- The removable front ring of a pressure gauge: it holds the window down on its gasket.
- Datum: gauge axis, heights from the back of the case.
- Window: front face at 46.5 mm, 106 mm across; the gasket pushes it forward with about 180 N. The ring slides on it while turning.
- Case rim: lip from radius 53.9 to 54.6, lower edge at 32 mm. It has four seats at 34.4 mm, centred at 13 degrees and every 90. Each slopes up to an 11 mm wide notch 20 degrees away.
- View: dial marks reach radius 41.3.
- Overall limits: 125 mm across, 55 mm high.
- If the gauge bursts inside, pressure on the window adds about 420 N.
- Washed with soapy water; hands lean on it.
- 60,000 a year.

The ring is 304 sheet, 0.6 mm thick, drawn to 111 mm across and 17 mm deep. That clears the case lip by 0.3 mm and leaves a 96 mm opening.

Four lugs, each 7 mm wide, hold it. Each is slit from the skirt along its top and pressed in by 1 mm. The slit leaves a square ledge, which bears under 0.6 mm of the lip's 0.7 mm thickness; a plain dimple would meet the lip with a sloping flank and tend to ride out. Each lug carries 45 N in use and about 150 N in a burst.

The inner edge dips to a flat land about 1 mm wide that slides on the window, so the ring does not ride on its bare cut edge during the twist. The front has rounded corners of 3.5 mm, which suit both drawing and the hand.

The model, in CadQuery:

```python
"""Bezel. Each lug is slit from the skirt along its top and pressed in, so that a square ledge bears under the ramp."""

from math import radians, tan
import cadquery as cq

BEZEL_R = 111 / 2
BEZEL_H = 17
DEPTH = 48
BEZEL_T = 0.6
BEND_R = 1.4
SKIRT_Z, SIGHT_R, LAND_R, CROWN_R = DEPTH - BEZEL_H, 48, 49.3, 3.5
LUG_ANGLES, LUG_W, LUG_H, LUG_DEPTH = [13 + 90 * k for k in range(4)], 7, 3.4, 1
WINDOW_Z = 42.5
WINDOW_T = 4


def bezel_ring():
    """The bezel as drawn and pierced; its inner edge dips to a flat land, which slides on the window."""
    inner, edge_z, crown, shift = BEZEL_R - BEZEL_T, WINDOW_Z + WINDOW_T, SIGHT_R + 3, BEZEL_T / 4
    face = [(BEZEL_R, DEPTH, CROWN_R), (crown, DEPTH, CROWN_R), (LAND_R, edge_z + BEZEL_T, BEND_R)]
    back = [
        (LAND_R + shift, edge_z, BEND_R + BEZEL_T),
        (crown + shift, DEPTH - BEZEL_T, CROWN_R - BEZEL_T),
        (inner, DEPTH - BEZEL_T, CROWN_R - BEZEL_T),
    ]
    points = [
        (BEZEL_R, SKIRT_Z),
        *[c[:2] for c in face],
        (SIGHT_R, edge_z + BEZEL_T),
        (SIGHT_R, edge_z),
        *[c[:2] for c in back],
        (inner, SKIRT_Z),
    ]
    section = cq.Sketch().polygon(points + points[:1])
    for x, z, r in face + back:
        section = section.reset().vertices(cq.selectors.NearestToPointSelector((x, z, 0))).fillet(r)
    return cq.Workplane("XZ").placeSketch(section.reset()).revolve(360, (0, 0, 0), (0, 1, 0))


bezel = bezel_ring()
lug_plane = cq.Workplane("XY", origin=(0, 0, SKIRT_Z))
disc = lug_plane.circle(BEZEL_R).extrude(LUG_H)

for skin in (BEZEL_T, 0):
    r, half = BEZEL_R - LUG_DEPTH - skin, LUG_W / 2 + skin * tan(radians(45 / 2))
    wedge = (
        lug_plane.polyline([(r, -half), (r + 3, -half - 3), (r + 3, half + 3), (r, half)])
        .close()
        .extrude(LUG_H)
    )
    for angle in LUG_ANGLES:
        lug = wedge.rotate((0, 0, 0), (0, 0, 1), angle).intersect(disc)
        bezel = bezel.union(lug) if skin else bezel.cut(lug)

result = bezel
```
